- Carries a laser cutter's moving head on one guide block, and takes the pull of its belt.
- Datum: middle of the block's top; x along the travel, y rearward, z up.
- Block: four M4 threads on a 26 mm square, 5 mm deep.
- Belt: 15 mm wide, over the block, with its back at z 12. A clamp of 42 x 36 mm presses on it, with M4 screws at x 0, y ±13.
- Lens sleeve: male M27 x 1 thread from below, at x 0, y −50.
- Mirror block: on top, 48 mm wide, centred on the sleeve's axis; M4 screws from below at x −20, y −33 and −67.
- Cable arm: flat against the rear edge at y 19, two M3 screws at x ±23, z 6.
- A cover passes at y −98.
- Loads: a 1 kg head, and belt peaks of 270 N.
- 150 a year.

Everything meets at one level here, so the part is a plain plate, 60 x 93 mm and 12 mm thick, milled from 6061. Its top is then the belt's seat, and the belt pulls close above the block.

The four block screws lie under the belt clamp. Their heads are sunk 4.5 mm, so a 4 mm head stays below the surface. An M4 x 12 screw then reaches 4.5 mm into the block's 5 mm thread.

The sleeve's M27 x 1 thread goes right through. It keeps 10.5 mm of metal to the front edge and 16.5 mm to each side, enough to stay true with the head hanging 50 mm ahead of the guide. The mirror block's screws pass through 4.5 mm holes beside it.

The rear edge has two blind M3 threads at mid-thickness, tapped in a jig. Corners are rounded 2 mm, and the plate is anodised black.

The model, in OpenSCAD:

```openscad
// Head plate. The brief's datum, the middle of the block's top, lies here at x 0, y -37, z 28.

$fn = 96;
eps = 0.01;

PITCH = 0.5;  // M3, ISO 261
CLEAR = 4.5;  // M4, ISO 273
COUNTERBORE = 8;
THREAD_DEPTH = 8;
DRILL_POINT = 0.3;  // height of a 118 degree point, in diameters
X_GUIDE_HOLES = [26, 26];
X_CLAMP_HOLES = [-13, 13];
X_RAIL_Y = -37;
HEAD_PLATE_Z = 28;
HEAD_PLATE_T = 12;
HEAD_PLATE_W = 60;
HEAD_PLATE_REAR = -18;
HEAD_TOP = HEAD_PLATE_Z + HEAD_PLATE_T;
LENS_Y = -87;
PRISM_W = 48;
HEAD_BLOCK_SCREWS = [[-20, -17], [-20, 17]];
SLEEVE_THREAD = 27;
X_CHAIN_ARM_SCREWS = [-23, 23];
SIDES = [-1, 1];

HEAD_SUNK = 4.5;
X_BLOCK_SCREWS = [for (x = SIDES, y = SIDES)
    [x * X_GUIDE_HOLES[0] / 2, X_RAIL_Y + y * X_GUIDE_HOLES[1] / 2]];
X_CLAMP_SCREWS = [for (y = X_CLAMP_HOLES) [0, X_RAIL_Y + y]];
HEAD_EDGE_Z = HEAD_PLATE_Z + HEAD_PLATE_T / 2;

front = LENS_Y - PRISM_W / 2;

module rounded_rectangle(w, h, r) {
    offset(r = r) square([w - 2 * r, h - 2 * r], center = true);
}

// Through the plate.
module holes(d, points) {
    for (p = points)
        translate([p[0], p[1], HEAD_PLATE_Z - eps])
            cylinder(d = d, h = HEAD_PLATE_T + 2 * eps);
}

// Drilled three pitches deeper than it is tapped.
module blind_thread(d) {
    core = d - PITCH;
    drilled = THREAD_DEPTH + 3 * PITCH;
    rotate_extrude()
        polygon([
            [0, -eps],
            [d / 2, -eps],
            [d / 2, THREAD_DEPTH],
            [core / 2, THREAD_DEPTH],
            [core / 2, drilled],
            [0, drilled + DRILL_POINT * core]
        ]);
}

difference() {
    translate([0, (front + HEAD_PLATE_REAR) / 2, HEAD_PLATE_Z])
        linear_extrude(HEAD_PLATE_T)
            rounded_rectangle(HEAD_PLATE_W, HEAD_PLATE_REAR - front, 2);

    holes(CLEAR, X_BLOCK_SCREWS);
    for (p = X_BLOCK_SCREWS)
        translate([p[0], p[1], HEAD_TOP - HEAD_SUNK])
            cylinder(d = COUNTERBORE, h = HEAD_SUNK + eps);

    holes(4, X_CLAMP_SCREWS);
    holes(SLEEVE_THREAD, [[0, LENS_Y]]);  // M27 x 1
    holes(CLEAR, [for (p = HEAD_BLOCK_SCREWS) [p[0], LENS_Y + p[1]]]);

    for (x = X_CHAIN_ARM_SCREWS)
        translate([x, HEAD_PLATE_REAR, HEAD_EDGE_Z])
            rotate([90, 0, 0])
                blind_thread(3);
}
```
